- Fixed axle for an idler gear in the gear case of a robot wrist.
- Datum: the floor of the aluminium case. It has a reamed 12 mm hole, 15 mm deep.
- The case's cover lies 22 mm above the floor and has a reamed 12 mm hole, 6 mm deep; the drilled hole under it goes 1 mm deeper. It is fitted last and must slide on.
- Two ball bearings, 15 x 28 x 7 mm, 2 mm apart, carry the gear. The lower one starts 2 mm above the floor.
- The gear meshes with two others in one straight line. Each mesh pushes with 1.4 kN at peak, in the same direction, 9 mm above the floor; the load reverses.
- Grease inside.
- One per robot, 1,200 a year.

Both mesh forces add up, so the pin carries 2.8 kN. Held only in the floor, it would see 2.8 x 9 = 25 N m at a 12 mm section, or 148 MPa, and it would work the aluminium hole loose. With its other end in the cover, each hole takes about 1.4 kN and the stress at the floor falls to about 57 MPa.

The pin is turned from 42CrMo4 and ground where it fits. The foot is 12.025 mm, a light press in the case, 14 mm long. The top is 11.98 mm and slides into the cover. A 20 mm collar, 2 mm thick, rests on the floor and lifts the lower bearing clear of it. The bearing seat is 15.01 mm, and a circlip groove 18 mm above the floor holds both bearings down.

The part in build123d (millimetres):

```python
"""Idler pin, along Z: the case's floor is at z = 78, and the cover's inner face at z = 100."""

import math
from collections import namedtuple
from build123d import *

LEAD = 0.5  # lead-in chamfer
SEAL_RAMP = 20  # degrees of the lead-in to a lip seal's track, DIN 3760
PLAY = 0.04  # off a pilot or shaft that slides in
TIGHT = 0.01  # interference of a bearing's seat (k5, N7) and of a dowel (m6)
DRILL_POINT = 140
CIRCLIP = {15: (14.3, 1, 2.2, 3.6, 3.4, 3.3, 1.7), 20: (19, 1.2, 2.6, 4, 4, 3.6, 2), 40: (37.5, 1.75, 4.4, 6, 5, 5.6, 2.5)}


def along_z(x=0, y=0):
    return Plane((x, y, 0), (1, 0, 0), (0, 0, 1))


Z = along_z()


def corners(u, v, *radius, about=(0, 0)):
    return [(about[0] + a * u, about[1] + b * v, *radius) for a, b in ((1, 1), (-1, 1), (-1, -1), (1, -1))]


def outline(points, plane=Z):
    """A face through corners (u, v) or rounded corners (u, v, radius)."""
    spots, ends, edges = [Vector(p[0], p[1]) for p in points], [], []
    for k, corner in enumerate(spots):
        if len(points[k]) < 3:
            ends.append([corner])
            continue
        a, b = (spots[k - 1] - corner).normalized(), (spots[(k + 1) % len(spots)] - corner).normalized()
        half, radius = math.acos(a.dot(b)) / 2, points[k][2]
        crown = corner + (a + b).normalized() * (radius / math.sin(half) - radius)
        ends.append([corner + a * (radius / math.tan(half)), crown, corner + b * (radius / math.tan(half))])
    for k, end in enumerate(ends):
        if (ends[k - 1][-1] - end[0]).length > 1e-6:
            edges.append(Edge.make_line(ends[k - 1][-1], end[0]))
        if len(end) == 3:
            edges.append(Edge.make_three_point_arc(*end))
    return plane * Face(Wire(edges))


def turn(profile, axis=Z, mode=Mode.ADD):
    """Revolves a profile of (radius, height) about an axis."""
    sketch = outline(profile, Plane(axis.origin, axis.x_dir, -axis.y_dir))
    return revolve(sketch, Axis(axis.origin, axis.z_dir), mode=mode)


def disc(d, low, high, axis=Z, mode=Mode.ADD, bore=0):
    return turn([(bore / 2, low), (d / 2, low), (d / 2, high), (bore / 2, high)], axis, mode)


def slab(points, axis, start, end, edge=0, draft=0, both=False, mode=Mode.ADD):
    """Extrudes an outline from start to end, with draft, and rounds the far edge or both."""
    way = axis.z_dir * math.copysign(1, end - start)
    sketch = outline(points, axis.offset(start))
    sketch = sketch if sketch.normal_at().dot(way) > 0 else outline(points[::-1], axis.offset(start))
    solid = extrude(sketch, abs(end - start), taper=draft, mode=Mode.PRIVATE).solid()
    if edge:
        faces = solid.faces().sort_by(Axis((0, 0, 0), way))
        solid = solid.fillet(edge, [*faces[-1].edges(), *(faces[0].edges() if both else ())])
    return add(solid, mode=mode)


def core_hole(cut):
    """Diameter and depth of the drilled hole under a tap or reamer."""
    if cut.kind == "tap":
        return round((cut.d - cut.pitch) * 20) / 20, cut.depth + 3 * cut.pitch
    return (cut.d - 0.3, cut.depth + 1) if cut.kind == "ream" else (cut.d, cut.depth)


def point_length(d):
    return d / 2 / math.tan(math.radians(DRILL_POINT / 2))


def cutter(cut):
    """The room that a cut takes away."""
    top = cut.above + 0.5
    with BuildPart() as room:
        if cut.kind == "skim":
            slab(corners(cut.d[0] / 2, cut.d[1] / 2), Z, 0, top)
        elif cut.kind in ("face", "spot"):
            disc(cut.d, 0, top)
        elif cut.kind == "groove":
            disc(cut.d, -cut.depth, top, bore=cut.inner)
        elif cut.kind == "spigot":
            r = cut.inner / 2
            turn([(r, 0), (cut.d / 2, 0), (cut.d / 2, top), (r - LEAD - 0.5, top), (r, cut.above - LEAD)])
        elif cut.kind == "seat":
            r = cut.d / 2
            turn([(0, -cut.depth), (r, -cut.depth), (r, -LEAD), (r + LEAD + 0.2, 0.2), (0, 0.2)])
        else:
            d, depth = core_hole(cut)
            mouth = [] if cut.kind == "drill" else [(d / 2, -cut.depth), (cut.d / 2, -cut.depth)]
            turn([(0, -depth - point_length(d)), (d / 2, -depth), *mouth, (cut.d / 2, top), (0, top)])
    return room.part.solid()


def machine(cuts):
    if cuts:
        add([place * tool for cut, tool in zip(cuts, map(cutter, cuts)) for place in cut.places], mode=Mode.SUBTRACT)


Round = namedtuple("Round", "start outside inside grooves reliefs ramps", defaults=((), (), (), ()))


def contour(start, steps, way, ramps=()):
    """(radius, height) along steps, outside (way 1) or inside (way -1), with every standing edge chamfered."""
    points, low = [], start
    for k, (d, high) in enumerate(steps):
        for other, z, toward in ((k - 1, low, 1), (k + 1, high, -1)):
            stands = d and (not 0 <= other < len(steps) or way * (d - steps[other][0]) > 2 * LEAD)
            if stands and z in ramps:
                points.append((d / 2, z + toward * (d - steps[other][0]) / 2 / math.tan(math.radians(SEAL_RAMP))))
            else:
                points += [(d / 2 - way * LEAD, z), (d / 2, z + toward * LEAD)][::toward] if stands else [(d / 2, z)]
        low = high
    return points


def lathe(shape):
    inside = shape.inside or [(0, shape.outside[-1][1])]
    turn(contour(shape.start, shape.outside, 1, shape.ramps) + contour(shape.start, inside, -1)[::-1])
    for d, low, high in shape.grooves:
        disc(next(step for step, to in shape.outside if to > low) + 0.2, low, high, mode=Mode.SUBTRACT, bore=d)
    for relief in shape.reliefs:
        disc(*relief, mode=Mode.SUBTRACT)


def clip_groove(d, face_at, way=1):
    groove, thick = CIRCLIP[d][:2]
    return groove, *sorted((face_at, face_at + way * (thick + 0.1)))


Spur = namedtuple("Spur", "module teeth low high")
CHEEK_TEETH = Spur(2, 26, 80, 94)
CHEEK_FLOOR = 78
CHEEK_TOP = 100
IDLER_PIN_D, IDLER_IN_COVER = 12, 6
IDLER_TOP = 96
IDLER_PIN = Round(CHEEK_FLOOR - 14, [(IDLER_PIN_D + 0.025, CHEEK_FLOOR), (20, CHEEK_TEETH.low), (15 + TIGHT, CHEEK_TOP - 1),
                                     (IDLER_PIN_D - PLAY / 2, CHEEK_TOP + IDLER_IN_COVER)], (), [clip_groove(15, IDLER_TOP)])
shape = IDLER_PIN
cuts = ()

with BuildPart() as part:
    lathe(shape)
    machine(cuts)

result = part.part
```
